We need 20 right hind thighs a year for a small insect dummy that students pose by hand. Datum: the upright hip axis, at the face where the thigh lies under the link before it. The hip turns on a sleeve 1.7 mm across and 1.96 long. A rubber ring of 0.6 mm cord sits between thigh and screw head and needs 0.14 mm of squeeze. The links open from 40 to 120 degrees, and the link before has a flat stop 1.65 mm from the axis for 120, and a slanted wall 1.3 mm from it that the thigh's neck meets at 40.

The knee axis is 9.5 mm away with its lap face in the same plane. The shin's tongue, 1.5 mm thick and 2.0 wide at its neck, turns under it from 50 to 132 degrees, on an identical sleeve with a 1.0 × 3.5 mm thread-forming screw. At 132 its heel needs a flat stop 1.65 mm from the knee axis. When folded, the thigh passes under a belly 1.7 mm above the plane. The load to check is 1 N up or down at the foot, 14.9 mm along the thigh and 15.4 mm to its side.

The foot's sideways offset twists the thigh as well as bending it, and its flat neck at the hip decides whether it survives. The tongue's thickness is fixed: 1.96 mm of sleeve less 0.46 mm for the squeezed ring leaves 1.5 mm. With a neck 2.6 mm wide, bending gives 14 MPa and twist 11 MPa, together 24 MPa. Sintered PA12 bears 48 and then bends. The ring's seat is milled, since the squeeze depends on it. Printed at its finished height, it would leave the cutter nothing to take but the ring's squeeze, so the eye has 0.3 mm of stock there: it is printed 1.8 mm thick and milled to 1.5. Sintering holds neither the sleeve's 0.05 mm of play nor a true 0.8 mm pilot, so the hip's hole is reamed to 1.75 mm and the pilot drilled.

The neck runs flat for about 4 mm, so that it passes under the other link when folded to 40 degrees. One heel stops it at 120. Beyond the neck the thigh swells to 3.2 mm.

The knee boss is 1.6 mm high to stay under the belly, which gives the screw 1.44 mm of thread in a 0.8 mm pilot: it reaches 1.54 mm in, and the first 0.1 mm is countersunk. Under it the thigh is cut away for the shin, with a slanted wall that meets the shin's neck at 50 degrees.

The part in CadQuery (millimetres):

```python
"""Right hind femur, with the stock on its ring's seat that is milled off after printing."""

import math
import cadquery as cq

HIP = dict(pilot=0.8, sleeve=1.7, tongue=1.5, boss=1.6, eye=1.5, floor=1.65, neck=1.3)  # coxa-femur; eye: a radius, the boss's too; neck: half its width
KNEE = HIP | {"neck": 1.0}
LAP_PLAY = 0.02  # the tongue is drawn so far off the boss that its ring presses it on
RUNNING_PLAY = 0.05
LEAD_IN = 0.1  # the countersink by which the sleeve enters the eye, and the screw the boss
SEAT_STOCK = 0.3  # printed on the ring's seat, and milled off to the tongue's thickness
HEEL = (0.3, 0.8)  # from and to where a tongue's stop meets the rebate's floor, sideways from the screw, as shares of the eye
SLANTED_STOP = 70  # links that fold closer than this stop neck against wall
LEG = dict(femur=9.5, hip=(40, 107, 120), knee=(50, 109, 132), widths=(3.2, 2.2, 1.4))


def polar(length, angle):
    return cq.Vector(length * math.cos(math.radians(angle)), length * math.sin(math.radians(angle)), 0)


def tongue(hinge, length, stops):
    """An eye on a flat neck. Each of the stops, (turn, 1 for the greatest or -1 for the least), is a heel that meets the rebate's floor."""
    top = (0, 0, -LAP_PLAY)
    eye, thickness = hinge["eye"], hinge["tongue"]
    blade = cq.Workplane("XY", origin=top).circle(eye).extrude(-thickness)
    blade = blade.union(cq.Workplane("XY", origin=top).moveTo(length / 2, 0).rect(length, 2 * hinge["neck"]).extrude(-thickness))
    for turn, way in stops:
        heel = [(0, 0), (-0.9 * eye, 0), *((-hinge["floor"], way * aside * eye) for aside in HEEL), (0, way * 0.95 * eye)]
        blade = blade.union(
            cq.Workplane("XY", origin=top).polyline(heel).close().extrude(-thickness)
            .rotate((0, 0, 0), (0, 0, 1), -turn))
    return blade


def neck_length(hinge, least):
    """How far a tongue runs flat, to pass under the link before when the angle between them is the least."""
    way = polar(1, least)
    return max((hinge["eye"] + hinge["neck"] * way.x) / way.y, hinge["eye"] + 0.5) + 0.1


def knuckle(hinge):
    return cq.Workplane("XY").circle(hinge["eye"]).extrude(hinge["boss"]).faces(">Z").edges().fillet(0.4 * hinge["eye"])


def rebate(hinge, fold=0):
    """The room under a boss for the next link's tongue; where that link folds back by the turn fold, its neck stops on a slanted wall."""
    reach = 6
    room = cq.Workplane("XY").box(reach, 2 * reach, reach, centered=(False, True, False)).translate((-hinge["floor"], 0, -reach))
    if fold:
        room = room.union(
            cq.Workplane("XY").box(reach, reach, reach, centered=False)
            .translate((0, -reach if fold > 0 else 0, -reach))
            .rotate((0, 0, 0), (0, 0, 1), fold)
            .translate(polar(hinge["neck"], fold + math.copysign(90, fold))))
    return room


def led_in_hole(d, mouth, depth):
    """A hole up from its countersunk mouth at that height."""
    return (
        cq.Workplane("XZ")
        .polyline([(0, mouth - LEAD_IN), (d / 2 + 2 * LEAD_IN, mouth - LEAD_IN), (d / 2, mouth + LEAD_IN), (d / 2, mouth + depth), (0, mouth + depth)])
        .close()
        .revolve(360, (0, 0, 0), (0, 1, 0)))


def eye_hole(hinge):
    return led_in_hole(hinge["sleeve"] + RUNNING_PLAY, -LAP_PLAY - hinge["tongue"], hinge["tongue"] + LAP_PLAY)


def pilot_hole(hinge):
    return led_in_hole(hinge["pilot"], 0, hinge["boss"] + 0.5)


def limb_section(x, width, low, high, roundness):
    corners = [(-width / 2, low), (width / 2, low), (width / 2, high), (-width / 2, high)]
    outline = cq.Wire.makePolygon([cq.Vector(x, y, z) for y, z in corners], close=True)
    return outline.fillet2D(roundness * min(width, high - low), outline.Vertices())


def thigh(leg, hip, knee):
    """The swelling of a femur, from its neck to the knee."""
    neck, shoulder = neck_length(hip, leg["hip"][0]), leg["femur"] - knee["floor"] - 0.1
    width = leg["widths"][0]
    rows = [
        (neck - 0.1, 2 * hip["neck"] - 0.1, 0.02 - hip["tongue"], -0.06, 0.15),
        (neck + 0.4 * (shoulder - neck), width, -hip["tongue"] - 0.2, 0.55 * knee["boss"], 0.35),
        (shoulder, 0.5 * width + 0.85 * knee["eye"], 0.1 - hip["tongue"], knee["boss"] - 0.05, 0.25),
        (leg["femur"], 2 * knee["eye"] - 0.4, -0.6, knee["boss"] - 0.25, 0.25)]
    return cq.Workplane(obj=cq.Solid.makeLoft([limb_section(*row) for row in rows]))


knee_at = (LEG["femur"], 0, 0)
seat = (0, 0, -LAP_PLAY - HIP["tongue"] - SEAT_STOCK)
link = (
    thigh(LEG, HIP, KNEE)
    .union(tongue(HIP, neck_length(HIP, LEG["hip"][0]) + 0.6, [(LEG["hip"][2] - 180, 1)]))
    .union(knuckle(KNEE).translate(knee_at))
    .cut(rebate(KNEE, (180 - LEG["knee"][0]) * (LEG["knee"][0] <= SLANTED_STOP)).translate(knee_at))
    .cut(pilot_hole(KNEE).translate(knee_at))
    .union(cq.Workplane("XY", origin=seat).circle(HIP["eye"]).extrude(SEAT_STOCK))
    .cut(cq.Workplane("XY", origin=seat).circle((HIP["sleeve"] + RUNNING_PLAY) / 2 + 2 * LEAD_IN).extrude(SEAT_STOCK - LEAD_IN))  # opens the countersink through the stock
    .cut(eye_hole(HIP))
)

result = link.mirror("XZ")
```
